Two of these keep a pneumatic clamp's moving jaw square, each guiding one 15.9 mm rod through a 40 mm stroke. They hang under a steel plate 12.7 thick, whose lower face is the datum; the rod comes through a 20 mm hole, with the plate's nearest edge 33 mm from its axis. At its highest, the jaw is 128 mm below the datum. Each holds two lined plain bushes, 16 × 18 and 25 long. The jaw is pushed with 960 N, and the work's middle lies 78 mm from the line of that push, so each guide takes 37 N m. The clamp works in spatter and dust, and both rods must run parallel. At two per tool, 2,000 a year.

A moment of 37 N m is held best by bushes that stand far apart. I make the sleeve 95 long, which still leaves 33 mm above the raised jaw. The upper bush sits 2 mm inside its end and the lower one 4, behind a wiper, so their middles are 64 apart. Each then bears 37 / 0.064 = 580 N, or 1.45 MPa.

The sleeve is welded to the plate, which saves a flange and screws, so it is S355. At 50 mm outside it leaves 8 mm of plate for the seam. The 16 mm wall resists the weld's pull.

Some distortion remains all the same, so the sleeve is welded on with a 17 mm bore. When both sleeves are in place, they are bored to 17.8 in one clamping and then reamed to 18 H7. The boring is what makes the rods parallel, as a reamer only follows the hole it finds. The bushes go in after that, and the wipers last. Chamfers of 1 mm lead them in.

With open ends, nothing would keep spatter and dust from the bushes: the plate's hole alone leaves 2 mm round the rod, right above one. So the sleeve's lower end has a seat for a steel-cased 16 × 24 × 3 rod wiper, 24 mm across and 3 deep, with the bore's chamfer at the seat's floor. It is bored in the same clamping as the bore, and the wiper is pressed in with its lip outward.

The upper end needs a second wiper, and its seat belongs to the plate. I ask the plate's designer for one of the same size in the plate's upper face, round the 20 mm hole. There the wiper lies flush, so that no dust gathers over it, and the upper bush still goes in through the hole. Without that seat, the upper bush stays open to the dust.

The part in OpenSCAD (millimetres):

```openscad
// Guide sleeve, upright on its rod's axis. z = 0 lies 452.7 above the datum, the plate's lower face.

$fn = 96;

COLUMN_END = -440;
PLATE = 12.7;

HEAD_UNDER = COLUMN_END - PLATE;
SLEEVE_END = HEAD_UNDER - 95;
SLEEVE_BUSH = [18, 16, 25];  // ISO 3547: outside, bore, length
SLEEVE_WIPER = [24, 16, 3];  // outside, bore, length: it is pressed into the lower end
SLEEVE_OUTSIDE = 50;
edge = 1;  // chamfer

// A body of revolution through [diameter, z]
module spun(points) {
    rotate_extrude()
        polygon([for (p = points) [p[0] / 2, p[1]]]);
}

module guide_sleeve() {
    wiper_seat = SLEEVE_END + SLEEVE_WIPER[2];

    outer = [
        [SLEEVE_OUTSIDE - 2 * edge, SLEEVE_END],
        [SLEEVE_OUTSIDE, SLEEVE_END + edge],
        [SLEEVE_OUTSIDE, HEAD_UNDER - edge],
        [SLEEVE_OUTSIDE - 2 * edge, HEAD_UNDER]
    ];

    // from the top down
    inner = [
        [SLEEVE_BUSH[0] + 2 * edge, HEAD_UNDER],
        [SLEEVE_BUSH[0], HEAD_UNDER - edge],
        [SLEEVE_BUSH[0], wiper_seat + edge],
        [SLEEVE_BUSH[0] + 2 * edge, wiper_seat],
        [SLEEVE_WIPER[0], wiper_seat],
        [SLEEVE_WIPER[0], SLEEVE_END + edge],
        [SLEEVE_WIPER[0] + 2 * edge, SLEEVE_END]
    ];

    spun(concat(outer, inner));
}

guide_sleeve();
```
